Something has to keep a rover's tyre from walking off the outer side of its rim when the wheel is dragged sideways. Take the rim's outer shelf as the datum.

The shelf is 85 mm across. A round cup, 62 mm outside, rises 4 mm from it in the middle. Six M3 threads, 4 mm deep, lie on a 74 mm circle. The tyre's bead sits round the shelf, flush with it, and the tyre's side wall leaves a round recess 92.4 mm across and about 5 mm deep.

Expect up to 90 N sideways at the tyre. Nothing should stick out to catch on stones, and a student must be able to take the part off with one key. Gravel and dust; 12 a year.

A flat ring does it. At 92 mm outside it overlaps the bead by 3.5 mm all round and still drops into the tyre's recess. The 62.3 bore centres it on the cup with 0.15 mm to spare at each side.

It is 4 mm thick, level with the cup's edge. Countersinks 1.7 deep sink the M3 heads and leave 2.3 mm of ring under them. An M3 x 8 screw then uses the whole 4 mm of thread in the rim. The push comes at the ground, so the nearest screw may take nearly all of it. With the ring levering on its inner edge that is about 90 x 13 / 6 = 200 N, easy for an M3.

Acetal is tough against stones, doesn't corrode and is black without painting. The ring is laser-cut from sheet, and the six holes are drilled and countersunk in a jig.

The part in CadQuery (millimetres):

```python
"""Bead ring."""

import cadquery as cq

CUP_D = 62
SPOKES = 6
RING_D, RING_T, RING_PCD = 92, 4, 74
SINK = 6.8  # countersink for ISO 10642 M3

ring = (
    cq.Workplane("XY")
    .circle(RING_D / 2)
    .circle(CUP_D / 2 + 0.15)
    .extrude(RING_T)
    .faces(">Z")
    .workplane(origin=(0, 0, RING_T))
    .polarArray(RING_PCD / 2, 0, 360, SPOKES)
    .cskHole(3.4, SINK, 90)
)

result = ring
```
